Design the cover that closes a bearing housing under a swinging arm and clamps the bearing cups inside. Measure from the housing's upper face. The housing is 100 mm across with an 80 mm bore, and has six M5 threads on a 90 mm circle. It holds two 32010 taper roller bearings. The upper cup's rim lies 14.5 mm down, and the inner ring within it begins 10 mm down. A 56 mm spindle neck passes through the middle, and the arm's parts begin 65 mm up. A 56 x 70 x 8 mm lip seal must keep dirt out. An adjustable brake presses on the neck with 640 N; its M16 x 1.5 screw lies radially, 13 mm up, under a lock nut 19 mm across flats. The arm is turned by hand, indoors. The yearly need is 120.

The cap has to clamp the cups, not just cover them. Its 79.95 mm spigot therefore reaches the upper cup while a 0.3 mm gap remains at the housing's face, and all the screw force goes into the bearing stack.

The brake sets the height: a radial M16 thread needs a rim 24.7 mm high. Only 1 mm separates that thread from the seal's seat, so its height must be held in drilling. A flat, cut 2 mm deep, seats the lock nut, and the thread lies midway between two of the 5.5 mm screw holes.

I turn it from S235, with spigot and 70 mm seal seat in one chucking so that the seal runs true to the bearings. The upper opening is 57 mm and clears the neck by 0.5 mm a side. The nose is bored to 77 mm, with a plus tolerance only. A bore of 76.4 mm would clear the turning rollers but not safely their cage: bearing tables ask for at least 77 mm here, and it would be 0.6 mm too small. The 77 mm bore still leaves a flat 1 mm wide to press on the cup.

The part in build123d (millimetres):

```python
"""Swing cap. z runs down, from 70 mm above the housing's upper face, which lies at z = 70."""

import math
from collections import namedtuple
from build123d import *

M16F = (16, 1.5)
CLEAR = {3: 3.4, 4: 4.5, 5: 5.5, 6: 6.6, 8: 9, 10: 10.5, 12: 13.5, 16: 17.5}
EDGE, FINE_EDGE, SLIP = 1, 0.5, 0.05  # chamfers; play of a pilot or a running fit
REAM_STOCK = 0.2
NECK_D, CAP_FACE, HOUSING_FACE, CAP_GAP = 56, 45, 70, 0.3
SEAL_AT = 66
SEAL_W = 8
BEARING_AT = 80
TAIL_L = 22
CAP_SCREWS, CAP_FLAT, BRAKE_AT = 6, 2, 57


class Cartridge(namedtuple("Cartridge", "outside bore od width cup spacer seal_d seal_od nut_d nut_h")):
    """Housing diameter, then taper roller bearings, their spacer, the lip seal and the KM nut."""

    def __init__(self, *sizes):
        self.first_cup = BEARING_AT + self.width  # backs of the two cups
        self.second_cup = self.first_cup + self.spacer
        self.nut_at = self.second_cup + self.width
        self.thread_end = self.nut_at + self.nut_h + 3
        self.floor = self.thread_end + 4
        self.tail_end = self.thread_end + TAIL_L
        self.shoulder_d = self.od - 3  # the least that clears the bearing's cage
        self.screw_pcd = (self.od + self.outside) / 2
        self.thread = (self.bore, 1.5)


SWING = Cartridge(100, 50, 80, 20, 15.5, 60, 56, 70, 70, 11)  # bearings 32010, nut KM10
X = Vector(1, 0, 0)
Z = Vector(0, 0, 1)
UP = (Align.CENTER, Align.CENTER, Align.MIN)


def polar(radius, angle, z=0):
    return Vector(radius * math.cos(math.radians(angle)), radius * math.sin(math.radians(angle)), z)


def bolt_circle(pcd, count, z=0, first=0):
    return [polar(pcd / 2, first + k * 360 / count, z) for k in range(count)]


def facing(at, axis, toward=None):
    """A place whose z runs along axis, and whose x points toward."""
    return Plane(origin=Vector(at), x_dir=toward, z_dir=axis).location


def section(*corners):
    """Half section of a round piece about z. A corner is (diameter, z), or (diameter, z, chamfer)."""
    spots, points = [Vector(c[0] / 2, c[1]) for c in corners], []
    for k, (here, corner) in enumerate(zip(spots, corners)):
        beside = (spots[k - 1], spots[(k + 1) % len(spots)])
        points += [here + (p - here).normalized() * corner[2] for p in beside] if corner[2:] else [here]
    with BuildSketch(Plane.XZ) as half:
        Polygon(*points, align=None)
    return half.sketch


Hole_ = namedtuple("Hole_", "at along d depth thread tap_depth ream countersink angle", defaults=(None, 0, False, 0, 118))


def drilled(at, along, d, depth, **more):
    return Hole_(Vector(at), Vector(along), d, depth, **more)


def tapped(at, along, thread, depth, drill_depth=None):
    """A tapped hole, drilled three pitches deeper than its thread unless said otherwise."""
    d, pitch = thread
    return drilled(at, along, round((d - pitch) * 10) / 10, drill_depth or depth + math.ceil(3 * pitch), thread=thread, tap_depth=depth)


def tapped_through(at, along, thread, wall):
    return tapped(at, along, thread, wall + math.ceil(2 * thread[1]), wall + math.ceil(3.5 * thread[1]) + 1)


def drill(holes):
    """Cuts holes, each with its countersink, its thread at the major diameter and the drill's point."""
    for h in holes:
        mouth = h.thread[0] if h.thread else h.d
        start = [(h.countersink, 0), (mouth, (h.countersink - mouth) / 2)] if h.countersink else [(mouth, 0)]
        thread = [(mouth, h.tap_depth), (h.d, h.tap_depth)] if h.thread else []
        end = [(h.d, h.depth), (h.d - REAM_STOCK, h.depth), (h.d - REAM_STOCK, h.depth + 0.5)] if h.ream else [(h.d, h.depth)]
        point = end[-1][1] + end[-1][0] / 2 / math.tan(math.radians(h.angle / 2))
        cutter = section((0, 0), *start, *thread, *end, (0, point))
        revolve(facing(h.at, h.along) * cutter, Axis(h.at, h.along), mode=Mode.SUBTRACT)


def cap_holes(j):
    flat = j.outside / 2 - CAP_FLAT
    screws = [drilled(p, Z, CLEAR[5], HOUSING_FACE - CAP_FACE + 1) for p in bolt_circle(j.screw_pcd, CAP_SCREWS, CAP_FACE, 30)]
    return screws + [tapped_through((flat, 0, BRAKE_AT), -X, M16F, flat - NECK_D / 2)]


j = SWING

back, nose, spigot, seal_end = HOUSING_FACE - CAP_GAP, j.first_cup - j.cup, j.od - SLIP, SEAL_AT + SEAL_W + 1
with BuildPart() as piece:
    revolve(section((NECK_D + 1, CAP_FACE, FINE_EDGE), (j.outside, CAP_FACE, EDGE), (j.outside, back, FINE_EDGE), (spigot, back), (spigot, nose, FINE_EDGE),
                    (j.shoulder_d, nose), (j.shoulder_d, seal_end), (j.seal_od, seal_end, FINE_EDGE), (j.seal_od, SEAL_AT), (NECK_D + 1, SEAL_AT)))
    with Locations(facing((j.outside / 2 - CAP_FLAT, 0, BRAKE_AT), X)):
        Box(40, 40, 5, align=UP, mode=Mode.SUBTRACT)  # seat of the brake's lock nut
    drill(cap_holes(j))

result = piece.part
```
